Design the lower part of a transformer's magnetic circuit: a centre leg through the coil, two return legs and the yoke below. A straight yoke, 95.25 mm long, 39 mm deep and 15.875 mm high, closes it on top.

Electrical duty: 328 turns at 120 V, 50 or 60 Hz, with 10 % overvoltage. Keep flux density under 1.6 T at worst. Losses matter, as the unit cools in still air.

Datum: the centre leg's axis, at the upper face of the lower yoke. The coil former's bore is 39.5 x 32.25 mm at its narrowest, and the former is 47.3 mm high. Its flanges reach 31.2 mm to each side, with 0.25 mm of lining beyond. The underside stands on a steel plate whose edges are flush with the core's ends. Both joints are permanent, and the upper one must not hum. Quantity: 30,000 a year.

The bore allows a centre leg of 31.75 x 39 mm with 0.5 mm of play. At 96 % fill that is 1,189 mm² of iron, so 132 V at 50 Hz gives 1.52 T. Sheets of 0.5 mm M400-50A keep eddy losses down.

Each return leg and the lower yoke carry half the flux, so they are half as wide, 15.875 mm. The windows are 15.875 x 47.625 mm, which clears the former by 0.3 mm in height. Two windows end to end measure 95.25 x 15.875 mm, exactly a top yoke sheet, so stamping two Es face to face wastes little steel.

The sheets are stacked and welded across their edges. At the top of each outer end a shallow groove, 0.3 mm deep, takes half of the weld that holds the butt joint shut. The two 6 mm holes in the lower corners stay empty.

CAD program (OpenSCAD, mm):

```openscad
// E stack. The origin is on the centre leg's axis at the underside, 15.875 mm below the brief's datum.

$fn = 96;

CORE_W = 95.25;
STACK = 39;
TONGUE = CORE_W / 3;
LEG = CORE_W / 6;
WINDOW_H = CORE_W / 2;
CORE_HOLE = 6;
CORE_HOLE_PITCH = CORE_W - LEG;
SEAM_W = 7;  // weld grooves, notched into the sheets
SEAM_DEPTH = 0.3;
eps = 0.01;

// The shallow grooves in which the welds cross the joint of E and I.
module weld_seams() {
    radius = pow(SEAM_W, 2) / (8 * SEAM_DEPTH) + SEAM_DEPTH / 2;
    for (side = [-1, 1])
        translate([side * (CORE_W / 2 + radius - SEAM_DEPTH), 0])
            circle(r = radius, $fn = 360);
}

module sheet() {
    difference() {
        translate([-CORE_W / 2, 0])
            square([CORE_W, LEG + WINDOW_H]);
        for (side = [-1, 1]) {
            translate([side * (TONGUE + LEG) / 2 - LEG / 2, LEG])
                square([LEG, WINDOW_H + eps]);
            translate([side * CORE_HOLE_PITCH / 2, LEG / 2])
                circle(d = CORE_HOLE);
        }
        translate([0, LEG + WINDOW_H])
            weld_seams();
    }
}

rotate([90, 0, 90])
    linear_extrude(height = STACK, center = true)
        sheet();
```
